A depth camera in a robot's head has to look 40° below the horizontal and keep that aim for years of bumps over lift sills. It is 72 × 26 × 20 mm, weighs 60 g and has two M4 threads in its back, 18 mm each side of its middle. The only steel nearby is a 25 mm square cross beam: measured from the beam's front face and top edge, the middle of the camera's back lies 13.2 mm ahead and 4.1 mm down. A plastic roof passes 15 mm above the beam's top, and a second camera begins 36 mm below it. The place is dry and closed. One goes in each robot, 200 a year.

With 60 g to hold, the aim matters more than strength, so I want a single bend between beam and camera and nothing to adjust. The bracket is 2 mm S235, laser-cut, bent once and welded to the beam's front face.

The flange is 52 mm wide and leans forward 40° from the vertical, which points the camera down by the same angle. It rises about 5 mm above the beam, well under the roof. Two ears widen the foot to 88 mm and lap the beam by about 21 mm, so the welds sit beside the camera and not behind it. A 3 mm gap each side of the flange runs 6 mm below the bend, so the bend does not tear into the ears. Two 4.5 mm holes take the M4 screws.

The part in FreeCAD (millimetres):

```python
"""Camera bracket, with a flange for the camera that looks down; its ears are welded to the cross beam's front face.
Drawn as it stands in the robot: x runs across from the middle, y backwards from the drive axle, z up from the floor. The beam's front face lies at y = -442.5, and its top at z = 785."""

import math
import FreeCAD as App
import Part
from FreeCAD import Vector

SIDES = (1, -1)
CLEAR = {3: 3.4, 4: 4.5, 5: 5.5, 6: 6.6, 8: 9}  # clearance holes, ISO 273 medium
LENGTH = 1000
FASCIA_IN = 8
FASCIA_Y = -LENGTH / 2 + FASCIA_IN
DOWN_LENS = (21, 768)
DOWN_TILT = 40
TUBE = 25
TOWER_YS = (-430, -239.5)
TOWER_TOP = 785
CAMERA_SIZE, CAMERA_HOLES = (72, 26, 20), 36


def tan(degrees):
    return math.tan(math.radians(degrees))


def folded(points, t, width, r=None):
    """A sheet t thick and width wide across x that is bent along the centre line through the (y, z) points, with the inside radius r."""
    r = r or t
    line = [Vector(0, *p) for p in points]
    normals = [Vector(1, 0, 0).cross(b - a).normalize() for a, b in zip(line, line[1:])]
    mitres = [normals[0], *[(a + b) * (1 / (1 + a.dot(b))) for a, b in zip(normals, normals[1:])], normals[-1]]
    outline = [p - m * (t / 2) for p, m in zip(line, mitres)] + [p + m * (t / 2) for p, m in zip(line[::-1], mitres[::-1])]
    section = Part.Face(Part.makePolygon(outline + outline[:1]))
    sheet = section.translated(Vector(-width / 2, 0, 0)).extrude(Vector(width, 0, 0))
    for p, m, a, b in zip(line[1:], mitres[1:], normals, normals[1:]):
        inward = m * math.copysign(t / 2, a.cross(b).x)
        for corner, radius in ((p + inward, r), (p - inward, r + t)):
            edge = min(sheet.Edges, key=lambda e: e.CenterOfMass.distanceToPoint(corner))
            sheet = sheet.makeFillet(radius, [edge])
    return sheet


DOWN_CAMERA = App.Placement(
    Vector(0, FASCIA_Y + DOWN_LENS[0], DOWN_LENS[1]), App.Rotation(Vector(1, 0, 0), 90 + DOWN_TILT)
) * App.Placement(Vector(0, 0, -CAMERA_SIZE[2]), App.Rotation())

high, y = DOWN_CAMERA.multVec(Vector(0, 10, -1)), TOWER_YS[0] - TUBE / 2 - 1
knee, ears = high.z - (y - high.y) / tan(DOWN_TILT), 28
bracket = folded([(y, TOWER_TOP - 4 - ears), (y, knee), (high.y, high.z)], 2, 52)

plate = Part.makeBox(88, 2, ears, Vector(-44, y - 1, TOWER_TOP - 4 - ears))
plate = plate.makeFillet(3, [e for e in plate.Edges if e.BoundBox.XLength < 0.1 and e.BoundBox.ZLength < 0.1])
plate = plate.cut(Part.makeBox(58, 4, ears, Vector(-29, y - 2, knee - 6)))
bracket = bracket.fuse(plate).removeSplitter()

for s in SIDES:
    hole = Part.makeCylinder(CLEAR[4] / 2, 3, Vector(s * CAMERA_HOLES / 2, 0, -3))
    bracket = bracket.cut(hole.transformed(DOWN_CAMERA.toMatrix()))

result = bracket
Part.show(result)
```
